- Two of these hold a driving yoke at a fixed distance behind a fuse earthing bridge. They sit one above the other, 20 mm apart.
- Distances are from the back face of the bridge's copper bar.
- Bar: 4 mm thick, with 6.2 mm holes, reached from the front.
- Yoke: a laminate plate 8 mm thick and 20 mm wide here. Its front face stands at 39.5, and its 6.6 mm holes are reached from behind.
- The drive pushes the yoke up or down with about 300 N, 50.5 mm behind the datum.
- The part carries no current. It is sealed in SF6 and can't be tightened later.
- 1,200 a year.

This is a spacer that must also hold screws from both ends, so it is turned from round brass bar and tapped M6 at each end. Free-cutting brass drills and taps quickly, and needs no plating in dry gas.

- **Length:** 39.5 mm, the distance from bar to yoke. Square-faced ends keep the yoke parallel to the bar.
- **Diameter:** 12 mm leaves 3 mm of wall round the M6 thread. It stays within the yoke's 20 mm width and leaves 8 mm between the two posts.
- **Bore:** one 5 mm hole runs right through. It is the tapping size for both threads, so a single drilling serves both ends.
- **Threads:** 14 mm deep. The drive's offset tries to tip the yoke, and the pair answers with a pull in one post and a push in the other of about 300 × 50.5 / 20 = 760 N. The screws' 12 mm of engagement holds that easily in brass.

The model, in CadQuery:

```python
"""Bridge post."""

import cadquery as cq

PITCH = {3: 0.5, 4: 0.7, 5: 0.8, 6: 1, 8: 1.25, 10: 1.5, 12: 1.75, 16: 2}  # ISO coarse threads
PIN_D = 12
CLOSURE = 1
JOURNAL_END = 643
TERMINAL_Y = 610
LINK = (25, 5)
FUSE_PITCH = 124
BRIDGE_CRANK_T = 10

BRIDGE_BAR = (2 * FUSE_PITCH + 24, 40, LINK[1] - CLOSURE)
BRIDGE_FRONT = TERMINAL_Y + CLOSURE / 2
BRIDGE_BACK = BRIDGE_FRONT + BRIDGE_BAR[2]
YOKE_Y = JOURNAL_END + BRIDGE_CRANK_T + 1
POST_TAP = (6, 14)

(d, deep), length = POST_TAP, YOKE_Y - BRIDGE_BACK
post = (
    cq.Workplane("XY")
    .circle(PIN_D / 2)
    .circle((d - PITCH[d]) / 2)
    .extrude(length)
    .faces("<Z")
    .workplane()
    .hole(d, deep)
    .faces(">Z")
    .workplane()
    .hole(d, deep)
)

result = post
```
